A 0.86 kg turbopump rotor runs at 60,000 rpm in one 6 × 19 × 6 ball bearing at its lower end, and this part must hold that bearing softly, so that rigid-body resonances stay below 1,000 Hz, while leading its heat to an aluminium base. It goes up into the base's Ø36 bore, which is 6.5 deep above a wider M42 × 1 thread, until its rim meets a ledge outside Ø32, and an aluminium ring clamps the same rim from below; from that ledge, the bearing lies 1 to 7 below, loaded upward by up to 39 N, and a Ø22 bore continues for 4 above, where a rubber ring of 19 × 1.5 is to damp the motion. Base and clamp ring can stop the sprung portion after 0.1 in every direction. The place is oily and under backing vacuum, the bearing is changed from below, and the yearly need is 1,500.

Soft mounting and good cooling pull against each other, and three curved beams in one piece of aluminium serve both. They are 0.55 thick, 10 high and about 25 long. Their stiffness is about 215 N/mm across (estimate, to be tested), and they pass heat at 0.025 / (130 × 3 × 5.5e-6) = 12 K/W.

The body is turned from 7075-T6, and wire then cuts the 0.9 wide slots that free the beams, which are too thin to bear a milling cutter's force. Aluminium also expands with base and clamp ring, so the rim stays tight when warm.

The bearing's load pushes it against a Ø16.5 shoulder, and a circlip holds it from below. A Ø21.8 nose stands in the Ø22 bore and touches after 0.1. Its groove, Ø19.5 at the root, squeezes the rubber ring by 0.25 of its 1.5. A 1.5 wide groove round the rim takes a puller.

CAD program (OpenSCAD, mm):

```openscad
// Bearing support, the same way up as in the pump. z = 0 is the underside of the base, whose ledge is at z = 36.

$fn = 180;
eps = 0.01;

CLIP_T = 1;
SUPPORT_GROOVE = 20;
BEARING = [6, 19, 6];
BEARING_Z = 29;
SUPPORT_D = 36;
SUPPORT_Z = 26;
SUPPORT_TOP = 36;
// 215 N/mm across; 12 K/W from the bearing to the base
BEAM_R = 14.5;
BEAM_T = 0.55;
BEAM_SLOT = 0.9;
BEAM_SWEEP = 110;
// base and retainer stop the sprung ring after this travel, every way
SNUB_D = 22;
SNUB_H = 4;
TRAVEL = 0.1;
// an FKM ring between the sprung ring and the base damps the rotor
DAMPER_ROOT = 19.5;
DAMPER_Z = SUPPORT_TOP + SNUB_H / 2;

// Outlines: [diameter, z, chamfer]
SUPPORT_OUT = [
    [SUPPORT_D - 0.04, SUPPORT_Z, 0.3],
    [SUPPORT_D - 0.04, SUPPORT_TOP, 0.4],
    [SNUB_D - 2 * TRAVEL, SUPPORT_TOP, 0],
    [SNUB_D - 2 * TRAVEL, SUPPORT_TOP + SNUB_H, 0.4]
];
SUPPORT_IN = [
    [BEARING[1] - 0.01, SUPPORT_Z, 0.3],
    [BEARING[1] - 0.01, BEARING_Z + BEARING[2], 0],
    [16.5, BEARING_Z + BEARING[2], 0],
    [16.5, SUPPORT_TOP + SNUB_H, 0]
];

// Grooves: [diameter, diameter, z, height]
SUPPORT_CLIP = [SUPPORT_GROOVE, BEARING[1] - 0.1, BEARING_Z - CLIP_T - 0.05, CLIP_T + 0.1];
PULLER_GROOVE = [SUPPORT_D - 1.6, SUPPORT_D, SUPPORT_Z + 1.2, 1.5];  // draws the bearing module out from below
DAMPER_GROOVE = [DAMPER_ROOT, SNUB_D, DAMPER_Z - 1, 2];

function reversed(list) = [for (i = [len(list) - 1 : -1 : 0]) list[i]];

function toward(from, to, distance) = from + distance * (to - from) / norm(to - from);

function chamfered(outline) =
    let (n = len(outline), p = [for (c = outline) [c[0] / 2, c[1]]])
    [for (i = [0 : n - 1])
        each outline[i][2] == 0
            ? [p[i]]
            : [toward(p[i], p[(i + n - 1) % n], outline[i][2]),
               toward(p[i], p[(i + 1) % n], outline[i][2])]];

// Revolves the outline between an outside and an inside.
module turned(outside, inside) {
    rotate_extrude()
        polygon(chamfered(concat(outside, reversed(inside))));
}

module groove(sizes) {
    small = min(sizes[0], sizes[1]);
    large = max(sizes[0], sizes[1]);
    rotate_extrude()
        translate([small / 2, sizes[2]])
            square([(large - small) / 2, sizes[3]]);
}

// A slot with round ends along an arc about the origin.
module slot_arc(r, start, end, width) {
    steps = 60;
    angles = [for (i = [0 : steps]) start + (end - start) * i / steps];
    polygon(concat(
        [for (a = angles) (r + width / 2) * [cos(a), sin(a)]],
        [for (a = reversed(angles)) (r - width / 2) * [cos(a), sin(a)]]
    ));
    for (a = [start, end])
        rotate(a) translate([r, 0]) circle(d = width);
}

// One of three slots that leave three curved beams between the support's rings.
module flexure_slot() {
    shift = (BEAM_T + BEAM_SLOT) / 2;
    slot_arc(BEAM_R + shift, -BEAM_SWEEP, 0, BEAM_SLOT);
    slot_arc(BEAM_R - shift, 0, BEAM_SWEEP, BEAM_SLOT);
    translate([BEAM_R, 0]) circle(shift + BEAM_SLOT / 2 + 0.1);
}

difference() {
    turned(SUPPORT_OUT, SUPPORT_IN);
    for (sizes = [SUPPORT_CLIP, PULLER_GROOVE, DAMPER_GROOVE])
        groove(sizes);
    linear_extrude(SUPPORT_TOP + eps)
        for (a = [0, 120, 240])
            rotate(a) flexure_slot();
}
```
